Each leg of a pipe stand has a round riser that slides inside a square post and is set at one of two heights. Your part locks it there.

- Post: 60 mm square outside, 5 mm wall, painted, so its width varies a little.
- Riser: 48 mm tube with 8.5 mm wall, 1 mm clear of the post on each side.
- Both have 20.5 mm holes straight through, in line at either height.

The pipe's weight comes down the riser: 7.5 kN a leg at the stand's full rating. The part must not work its way out while the pipe turns and the stand is rolled about, yet a fitter must be able to take it out with hand tools. 80 a year, for a workshop with grinding dust.

A 20 mm pin fills the holes with about half a millimetre to spare. It is cut in two places, so the shear is 7500 / (2 × 314) = 12 MPa. Between the middles of post wall and riser wall the lever is 7.75 mm, which bends the pin to about 37 MPa. On the 5 mm post walls it presses with 37.5 MPa. C45 carries all of this easily.

To keep it in, one end has a head 26 mm across and 4 mm thick. The other has a 19 mm groove for a standard 20 mm circlip, which comes off with pliers.

Paint makes the post's width uncertain, so the groove starts 61.5 mm from the head. That leaves 1.5 mm for a shim ring chosen at assembly.

It is all round, so it is turned from bar. A 0.5 mm chamfer on the tail helps it start into the holes.

CAD program (FreeCAD, mm):

```python
"""Riser pin."""

import FreeCAD as App
import Part
from FreeCAD import Vector

Z = Vector(0, 0, 1)
LEAD_IN = 0.5


def boss(d, span):
    return Part.makeCylinder(d / 2, span[1] - span[0], Vector(0, 0, span[0]))


def turned(profile):
    points = [Vector(r, 0, z) for r, z in profile]
    section = Part.Face(Part.makePolygon(points + points[:1]))
    return section.revolve(Vector(0, 0, 0), Z, 360)


def lead_in(piece, rims, size=LEAD_IN):
    """Chamfers the rims (diameter, z) of bores and journals."""
    edges = [e for e in piece.Edges if isinstance(e.Curve, Part.Circle)]
    return piece.makeChamfer(size, [e for e in edges if any(abs(2 * e.Curve.Radius - d) < 1e-3 and abs(e.Curve.Center.z - z) < 1e-3 for d, z in rims)])


CIRCLIP_T = 1.2
AXLE_D = 20
AXLE_GROOVE = 19
AXLE_HEAD = 26
AXLE_SHIM = 1.5
POST = 60
across = POST

grip, groove = across + AXLE_SHIM, CIRCLIP_T + 0.1
axle = boss(AXLE_HEAD, (0, 4))
axle = axle.fuse(boss(AXLE_D - 0.02, (-grip - 5, 0))).removeSplitter()
axle = axle.cut(turned([(AXLE_GROOVE / 2, -grip), (AXLE_D, -grip), (AXLE_D, -grip - groove), (AXLE_GROOVE / 2, -grip - groove)]))  # DIN 471
axle = lead_in(axle, [(AXLE_HEAD, 4), (AXLE_D - 0.02, -grip - 5)])

result = axle
Part.show(result)
```
